This flat backbone of a 108 g camera quadcopter carries every other group. From its centre, nose toward -y, four motors hang below it at (±30.75, ±30.75), each on three M1.4 screws on a 6.6 mm circle, one of them on the outward diagonal, with a shaft end standing 0.4 mm proud in the middle. Screws of 2 mm pass at (±27.3, 0), (0, ±35), (±8.6, -37), (±18.03, 0) and (0, ±18.03), and rubber mounts with 3.2 mm necks at (±12.1, -55) and (0, -40.9). A camera pod 16.4 mm wide swings through its level ahead of y = -45.5, a 7.4 x 4.2 mm socket and several lead plugs pass at y = -29, and the battery's 3.8 mm keel enters from the tail as far as y = 40.2. A warm board under the centre needs air, and so do the 50.8 mm propellers below. A fall puts 9 N on each motor; 20,000 plates are needed a year.

The plate has to be stiff, thin and open to air. I rout it from 2 mm woven glass-epoxy. Moulded nylon would need two to three times the thickness for the same stiffness.

Each motor pad hangs on a 4.0 mm arm toward the centre and a 2.9 mm strut toward the nose or tail, with a triangular window between them. Taken alone, the arm sees 9 N x 27.5 mm / 2.7 mm³ = 92 MPa, well within this laminate.

A 3 mm relief hole clears each shaft end. Two prongs reach forward to the front mounts, and the notch between them ends at y = -44.4, about 1 mm behind the camera's swing. The tail slot is 4.0 mm wide, so the keel has 0.1 mm a side. A 14 x 9 mm slot passes socket and plugs, and a 10 x 22 mm window feeds air to the board. No corner is tighter than 1.1 mm, so a 2 mm cutter runs round the whole outline.

CAD program (build123d, mm):

```python
"""Frame plate."""

import math
from build123d import *

MOTOR_XY = 30.75
ROTORS = [("rear right rotor", -1, 1, -1, 200), ("front right rotor", -1, -1, 1, 176), ("front left rotor", 1, -1, -1, 10), ("rear left rotor", 1, 1, 1, 340)]
FRAME_T = 2
FRAME_NOTCH_Y, FRAME_TAIL_Y, TAB_X = -44.4, 44.6, 30.3
PAD_R, PAD_CORNER_R, FRAME_CORNER_R = 5.8, 2, 1.1
PRONG = [(9.3, FRAME_NOTCH_Y), (9.3, -57.8), (14.8, -57.8), (14.8, -52), (13, -49.5), (13, -42.1)]
STRUT_AT_PAD, ARM_AT_PAD, ARM_ROOT, TAB_TIP = (27.7, 34.85), (27.6, 26.4), (11.9, 10.7), (TAB_X, 3.6)
FRONT_WINDOW = [(11.8, -16.3), (27.3, -31.8), (11.8, -39.5)]
REAR_WINDOW = [(8.5, 13), (27.3, 31.8), (8.5, 41.2)]
LEAD_SLOT, LEAD_SLOT_Y = (14, 9), -27.8  # room for the power socket, and way for the plugs of camera, antenna and receiver
KEEL_SLOT, KEEL_SLOT_Y = 4, 39.6  # holds the pack's tail, and keeps out a pack that is the wrong way round
AIR_WINDOW = (10, 22)  # over the video board
M2_CLEAR = 2.2
MOTOR_SCREW_CLEAR = 1.6
CLIP_RELIEF = 3
STANDOFF_X = 27.3
STANDOFF_Y = 35
STANDOFFS = [(STANDOFF_X, 0), (-STANDOFF_X, 0), (0, -STANDOFF_Y), (0, STANDOFF_Y)]
CANOPY_SCREWS = [(8.6, -37), (-8.6, -37)]
DAMPERS = [(12.1, -55), (-12.1, -55), (0, -40.9)]
DAMPER_HOLE = 3.2
MOTOR_PCD = 6.6
STACK_PITCH = 25.5
STACK_R = STACK_PITCH / math.sqrt(2)
STACK_SCREWS = [(STACK_R, 0), (0, STACK_R), (-STACK_R, 0), (0, -STACK_R)]


def outline(points, radius=0):
    """A polygon; radius rounds all its corners, or each by a list."""
    area = sum(a[0] * b[1] - a[1] * b[0] for a, b in zip(points, points[1:] + points[:1]))
    radii = radius if isinstance(radius, list) else [radius] * len(points)
    with BuildSketch() as shape:
        Polygon(*(points if area > 0 else points[::-1]), align=None)
        for point, r in zip(points, radii):
            if r:
                fillet(shape.vertices().sort_by_distance((*point, 0))[0], r)
    return shape.sketch


def polar(radius, angle, x=0, y=0):
    return x + radius * math.cos(math.radians(angle)), y + radius * math.sin(math.radians(angle))


def outward(sx, sy):
    return math.degrees(math.atan2(sy, sx))


MOTOR_SCREWS = [polar(MOTOR_PCD / 2, outward(sx, sy) + 120 * k, sx * MOTOR_XY, sy * MOTOR_XY) for _, sx, sy, _, _ in ROTORS for k in range(3)]
MOTORS = [(sx * MOTOR_XY, sy * MOTOR_XY) for _, sx, sy, _, _ in ROTORS]
FRAME_HOLES = {MOTOR_SCREW_CLEAR: MOTOR_SCREWS, M2_CLEAR: STANDOFFS + CANOPY_SCREWS + STACK_SCREWS, CLIP_RELIEF: MOTORS, DAMPER_HOLE: DAMPERS}

pad = [polar(PAD_R, angle, MOTOR_XY, MOTOR_XY) for angle in (-75, -15, 45, 105)]
quarter = [TAB_TIP, ARM_ROOT, ARM_AT_PAD, *pad, STRUT_AT_PAD]
half = [*PRONG, *[(x, -y) for x, y in quarter[::-1]], *quarter, (8, FRAME_TAIL_Y), (KEEL_SLOT / 2, FRAME_TAIL_Y), (KEEL_SLOT / 2, KEEL_SLOT_Y)]
radii = [PAD_CORNER_R if (x, abs(y)) in pad else FRAME_CORNER_R for x, y in half]
with BuildPart() as plate:
    with BuildSketch():
        add(outline(half + [(-x, y) for x, y in half[::-1]], radii + radii[::-1]))
        for window in (FRONT_WINDOW, REAR_WINDOW):
            for side in (1, -1):
                add(outline([(side * x, y) for x, y in window], [FRAME_CORNER_R, PAD_CORNER_R, FRAME_CORNER_R]), mode=Mode.SUBTRACT)
        with Locations((0, LEAD_SLOT_Y)):
            RectangleRounded(*LEAD_SLOT, PAD_CORNER_R, mode=Mode.SUBTRACT)
        RectangleRounded(*AIR_WINDOW, PAD_CORNER_R, mode=Mode.SUBTRACT)
    extrude(amount=FRAME_T)
    for d, places in FRAME_HOLES.items():
        with Locations(*places):
            Hole(d / 2)

result = plate.part
```
